This shaft turns the belt drum of a hoist. Positions are along its axis from the drum's middle. The mild steel drum is 52 long. Bearing inner rings cover 42.5 to 85.4 on both sides, with bearing centres at 60; each ring locks to the shaft with an M8 set screw. A gearbox with a hollow shaft from -140 to -280 rides on the end. All bores are 35 mm; drum and gearbox have 10 mm keyways. Loose spacers set the gaps.

At peak the belt pulls down 3,700 N at the drum, with 280 N m of torque. Gearbox and motor weigh 50 kg, centred at -210, and their torque arm pulls down 1,400 N at -140. The gearbox must not creep off, and only its outer end can be reached. A switch spindle there is turned through a socket for an 18 mm hexagon. We need 30 a year, indoors.

Every bore is 35 mm, spacers locate the parts, and the bearing rings' set screws hold the shaft endways, so the shaft needs no shoulders. It is one diameter, 34.96 mm, from bright C45 bar, faced, chamfered and ground. Parts slide on from either end.

The worst place is the bearing beside the gearbox: 1,400 N x 80 mm + 490 N x 150 mm = 186 N m. That is 44 MPa of bending with 33 MPa of torsion, which C45 carries easily. No keyseat reaches that section.

The keyseats are 5 mm deep and round-ended: 45 mm long under the drum, which fits its 52 mm bore, and 80 mm under the gearbox.

The shaft runs from -280, flush with the gearbox's hollow shaft, to 92, just past the far bearing ring. The gearbox end is tapped M12, 36 mm deep. A bolt and a large washer hold the gearbox on, and the bolt's 18 mm head drives the switch spindle.

CAD program (CadQuery, mm):

```python
"""Drum shaft."""

import cadquery as cq

UP = (0, 0, 1)
RIGHT = (1, 0, 0)
SLIP = 0.04
DRUM_SHAFT_D, DRUM_SHAFT_XS, DRUM_KEY, WORM_KEY = 35, (-280, 92), (10, 8, 45, 5), (10, 8, 80, 5)
SHAFT_TAP = (12, 36)
WORM_X = -210


def keyseat(key, shaft_d, z):
    """A round-ended seat on the +x side of a shaft along z."""
    width, _, length, depth = key
    seat = cq.Plane(origin=(shaft_d / 2 - depth, 0, z), xDir=UP, normal=RIGHT)
    return cq.Workplane(seat).slot2D(length, width).extrude(depth)


d, (start, end) = DRUM_SHAFT_D - SLIP, DRUM_SHAFT_XS

shaft = (
    cq.Workplane("XY", origin=(0, 0, start))
    .circle(d / 2)
    .extrude(end - start)
    .faces("|Z")
    .edges()
    .chamfer(1)
    .faces("<Z")
    .workplane()
    .hole(*SHAFT_TAP)
    .cut(keyseat(DRUM_KEY, DRUM_SHAFT_D, 0))
    .cut(keyseat(WORM_KEY, DRUM_SHAFT_D, WORM_X))
)

result = shaft
```
